A hand lever turns the brake screw of an indexer through this short arm, and as the brake wears the lever must be reset from outside in steps of 30 degrees. From the screw's axis and the 22 mm shoulder near its end, the arm fits over a hexagon 16.9 mm across flats and 19.5 mm long with an M8 thread in its end; the lever, 16 mm thick with an M12 stud 18 mm long, points radially from a seat 30 mm out and 10 mm above the shoulder; and an 8 mm stop pin, parallel to the screw, stands 20 mm along the arm and 19 mm to one side, over 9 mm high. The operator pushes with up to 200 N on a knob 106 mm from the axis, in flood coolant, and 150 arms are made a year.

Torque from the hand is 200 x 0.106 = 21 N m, and the arm has to pass it on in any of twelve positions. A plain hexagon socket would give steps of 60 degrees, so I broach a twelve-point one, 17 mm across flats, which halves them.

The outline is flat and small, so it is cut from 20 mm C45 plate. The round end has a 15 mm radius and leaves 5.2 mm of steel outside the socket's corners. At 20 mm the arm is 0.5 mm thicker than the hexagon is long. A washer and M8 screw therefore clamp the arm on the shoulder, and not the screw's own end.

The sides are straight and 30 mm apart, so one of them meets the stop pin flat on. Pushed hard against it, the arm presses with 21.2 / 0.02 = 1,060 N. The square end gives the lever's shoulder a full seat, and its M12 thread has some 20 mm before it meets the socket, enough for the 18 mm stud.

CAD program (FreeCAD, mm):

```python
"""Brake arm."""

import math

import FreeCAD as App
import Part
from FreeCAD import Vector

LEVER_THREAD = (12, 22)
STEM_HEX = 17
ARM_W = 30
ARM_L = 30
ARM_T = 20


def arm_outline():
    r = ARM_W / 2
    end = Part.Arc(Vector(0, r, 0), Vector(-r, 0, 0), Vector(0, -r, 0)).toShape()
    sides = Part.makePolygon([
        Vector(0, -r, 0),
        Vector(ARM_L, -r, 0),
        Vector(ARM_L, r, 0),
        Vector(0, r, 0),
    ])
    return Part.Face(Part.Wire([end] + sides.Edges))


part = arm_outline().extrude(Vector(0, 0, ARM_T))

corner = STEM_HEX / 2 / math.cos(math.radians(30))
for turn in (0, 30):
    angles = [math.radians(turn + 60 * i) for i in range(6)]
    points = [Vector(corner * math.cos(a), corner * math.sin(a), 0) for a in angles]
    hexagon = Part.Face(Part.makePolygon(points + points[:1]))
    part = part.cut(hexagon.extrude(Vector(0, 0, ARM_T)))

bore = Part.makeCylinder(LEVER_THREAD[0] / 2, ARM_L, Vector(ARM_L, 0, ARM_T / 2), Vector(-1, 0, 0))
part = part.cut(bore)

result = part
Part.show(result)
```
